Please design the neck of a small robot-shaped fragrance mister. It hides the screw cap between glass bottle and head, and closes the head from below. Customers grip it to open the bottle, so it must pass 2 N m to the cap. We need 100,000 a year.

Heights are from the head's centre, on the bottle's axis; Y points to the rear.

- Cap: 23.7 mm outside from Z −34 to −22, with a band of 24.1 mm from −21 to −19.3.
- Cross bar on the cap, polypropylene: Y −6.8 to −3.8, Z −17.7 to −14.5, both ends rounded to 13.5 mm from the axis.
- Opening in the head's two shells: 27.6 mm across.
- Pockets in the shells at X ±14.5: Z −15.9 to −14.3, 7.8 mm wide in Y. They may keep the neck from pulling off, but must take no twist.
- Bottle shoulder: Z −34.6 at 16 mm radius; don't touch it.
- Mouth cone, inside the head: it hangs over the neck's front wall down to Z −16.0; stay below it there.

It is in full view, in hot sun.

The twist decides the upper end. Two slots, 3.1 mm wide, straddle the cross bar. They lie about 11.6 mm either side of the axis, so 2 N m puts 2000 / 23.2 = 86 N on each, roughly 18 MPa on the bar's flank. Polypropylene bears that.

The bore narrows to 24.0 mm at Z −19.3 and so grips the 24.1 mm band. It widens both ways from there, so that one core can draw down and the other up.

Front and rear the rim is cut down to Z −16.4. The two horns left standing carry the slots and a lug each, 1.2 mm thick and reaching 15 mm radius. The lugs have 0.2 mm of play in height and 0.8 mm sideways in their pockets, so they resist a pull but no twist.

Outside, it flares from 27.2 to 32.4 mm with a slight bow, and ends at Z −33.5, over 1 mm clear of the glass. It is moulded in ABS and lacquered against the sun.

The model, in FreeCAD:

```python
"""Neck."""

import math
import FreeCAD as App
import Part
from FreeCAD import Vector

DRAFT = 0.7
SLOPE = math.tan(math.radians(DRAFT))
PLAY, LEAD_IN = 0.1, 0.3  # clearance a side between moulded pieces, and their chamfers
PAD_T = 1
BOTTLE_H = 25
FINISH_H = 11.5
HEAD_Z = 61
NECK_FOOT_Z, NECK_FOOT_D, NECK_TOP_Z, NECK_TOP_D, NECK_BOW = -33.5, 32.4, -18.8, 27.2, 0.2
NECK_RIM_Z = -16.4
NECK_WALL = 1.6
NECK_BORE = 24
LUG_R = 15
LUG_Z = -15.7
LUG_T = 1.2
LUG_ANGLE = 24
BAR_T, BAR_Z, HORN_ANGLE = 3, -17.7, 50  # the cap's cross bar lies in two slots of the neck and takes its twist
LIP_Z = PAD_T + BOTTLE_H + FINISH_H - HEAD_Z
GASKET_T = 3
GASKET_SQUEEZE = 0.5
ROOF_Z = LIP_Z + GASKET_T - GASKET_SQUEEZE
ROOF_T = 1.7
WEB_Y = -6.8
FOOT_FILLET = 0.6
ORIGIN, UP = Vector(0, 0, 0), Vector(0, 0, 1)


def both_sides(half):
    """An outline from its right half."""
    return [*half, *((-x, y) for x, y in reversed(half))]


def neck_bore(z):
    """The radius of the neck's upper bore, which is narrowest at the top of the cap."""
    return NECK_BORE / 2 + SLOPE * abs(z - ROOF_Z - ROOF_T)


foot, top, waist, horn_z = NECK_FOOT_D / 2, NECK_TOP_D / 2, ROOF_Z + ROOF_T, LUG_Z + LUG_T

flank = Part.BSplineCurve()
flank.interpolate([Vector(foot, 0, NECK_FOOT_Z),
                   Vector((foot + top) / 2 + NECK_BOW, 0, (NECK_FOOT_Z + NECK_TOP_Z) / 2),
                   Vector(top, 0, NECK_TOP_Z)])

# the foot's fillet touches the flank where its centre lies one radius above the foot
edge = flank.toShape()
low, high = edge.FirstParameter, edge.LastParameter
for _ in range(50):
    touch = (low + high) / 2
    point, tangent = edge.valueAt(touch), edge.tangentAt(touch)
    centre = point + Vector(-tangent.z, 0, tangent.x) * FOOT_FILLET
    if centre.z < NECK_FOOT_Z + FOOT_FILLET:
        low = touch
    else:
        high = touch
outward = (point - centre) * (1 / FOOT_FILLET) - UP
outward.normalize()
fillet = Part.Arc(Vector(centre.x, 0, NECK_FOOT_Z), centre + outward * FOOT_FILLET, point).toShape()

outline = [(top, NECK_TOP_Z), (top, horn_z), (neck_bore(horn_z) + LEAD_IN, horn_z),
           *((neck_bore(z), z) for z in (horn_z - LEAD_IN, waist, ROOF_Z - 0.4)),
           (foot - NECK_WALL, NECK_FOOT_Z), (centre.x, NECK_FOOT_Z)]
lines = Part.makePolygon([Vector(x, 0, z) for x, z in outline])
wall = Part.Wire([*lines.Edges, fillet, flank.toShape(touch, edge.LastParameter)])
neck = Part.Face(wall).revolve(ORIGIN, UP, 360)

# front and rear the rim is cut down, which leaves a horn on each side
for start, arc in ((LUG_ANGLE / 2, 180 - LUG_ANGLE), (180 + HORN_ANGLE, 180 - 2 * HORN_ANGLE)):
    gap = Part.makeCylinder(LUG_R, LUG_R, Vector(0, 0, NECK_RIM_Z), UP, arc)
    gap.rotate(ORIGIN, UP, start)
    neck = neck.cut(gap)

# each horn has a lug that lies between the shells
for side in (0, 180):
    lug = Part.makeCylinder(LUG_R, LUG_T, Vector(0, 0, LUG_Z), UP, LUG_ANGLE)
    lug = lug.cut(Part.makeCylinder(top - NECK_WALL / 2, 3 * LUG_T, Vector(0, 0, LUG_Z - LUG_T)))
    lug.rotate(ORIGIN, UP, side - LUG_ANGLE / 2)
    neck = neck.fuse(lug)
neck = neck.removeSplitter()

# slots for the cap's cross bar, with a lead-in
half = BAR_T / 2 + PLAY / 2
slot = [Vector(-LUG_R, WEB_Y + BAR_T / 2 + y, z) for y, z in both_sides(
    [(half, BAR_Z - 2 * PLAY), (half + PLAY / 2, horn_z - LEAD_IN), (half + LEAD_IN, horn_z)])]
neck = neck.cut(Part.Face(Part.makePolygon([*slot, slot[0]])).extrude(Vector(2 * LUG_R, 0, 0)))

result = neck.removeSplitter()
Part.show(result)
```
